A small hinged cover on a dosing pump must click shut and pull open by hand, at about 15 N, many times a day. The catch stands in a well of the pump's housing, 6.5 mm wide and 12 mm deep, whose floor is 10 mm thick and tapped M4 right through. With the cover closed, the rim of a round 6 mm eye in it lies between 15 and 17 mm above that floor, and the hinge is 68 mm to the side and 8.5 mm above the floor. The catch may end up at any angle when it is fitted, and splashes of acid, alkali or ethanol are normal; 450 a year are needed.

A split stud springs by itself, so no separate spring is needed. Acetal suits it: it flexes repeatedly, slides well and turns cleanly. Strong acid would attack it, but splashes are wiped off and the stud can be replaced.

An M4 foot, 9.5 mm long, screws into the floor. The stem is 5.6 mm across and the barb above the eye 6.6 mm, with a taper to 4.4 mm for closing and a sloped underside for opening.

A slit 2.5 mm wide and 12 mm deep makes two tongues. Flats, 4.6 mm apart, cut away the barb's sides along the slit; without them the corners beside the slit would stay 6.1 mm apart and never enter a 6 mm eye. As the eye is round, the stud works at any angle.

In a centred eye each tongue bends 0.44 mm. But the cover swings, so the eye has moved about 0.35 mm towards the hinge by the time it leaves the barb. A tongue then bends about 0.8 mm if the slit lies square to that movement, and about 1.05 mm at the worst angle, with the slit some 30° off the line to the hinge. Over 10 mm that is a strain of up to about 3 × 0.9 × 1.05 / 10² = 2.8%. Acetal snaps that are worked often are usually kept to 2 to 3%, so the stud should stand it repeatedly, but with very little to spare. The opening force and the tongues' life are to be tested.

The part in OpenSCAD (millimetres):

```openscad
// Latch stud.

$fn = 96;

THREAD = 4;
PITCH = 0.7;  // ISO metric coarse
PUMP_H = 22;
COVER_T = 5;
LATCH_SEAT = 10;
LATCH_H = 20;
LATCH_FOOT = 9.5;
LATCH_SLIT = [2.5, 12];
LATCH_FLATS = [4.6, 3.5];
eps = 0.01;

catch = PUMP_H + COVER_T - LATCH_SEAT;

// Body, catch and male thread with its relief, turned about z.
module turned_stud() {
    root = THREAD - 1.5 * PITCH;
    end = -2 * PITCH;
    chamfer = 0.7 * PITCH;
    rotate_extrude()
        polygon([
            [0, -LATCH_FOOT],
            [THREAD / 2 - chamfer, -LATCH_FOOT],
            [THREAD / 2, -LATCH_FOOT + chamfer],
            [THREAD / 2, end],
            [root / 2, end],
            [root / 2, 0],
            [5.6 / 2, 0],
            [5.6 / 2, catch - 0.2],
            [6.6 / 2, catch + 0.4],
            [6.6 / 2, catch + 1],
            [4.4 / 2, LATCH_H],
            [0, LATCH_H]
        ]);
}

// Two flats, facing y, that let the barb close in the round eye.
module flats(across, z, height) {
    for (side = [-1, 1])
        translate([-across, side * (across / 2 + 2) - 2, z])
            cube([2 * across, 4, height + eps]);
}

difference() {
    turned_stud();
    translate([-LATCH_SLIT[0] / 2, -4, LATCH_H - LATCH_SLIT[1]])
        cube([LATCH_SLIT[0], 8, LATCH_SLIT[1] + eps]);
    flats(LATCH_FLATS[0], LATCH_H - LATCH_FLATS[1], LATCH_FLATS[1]);
}
```
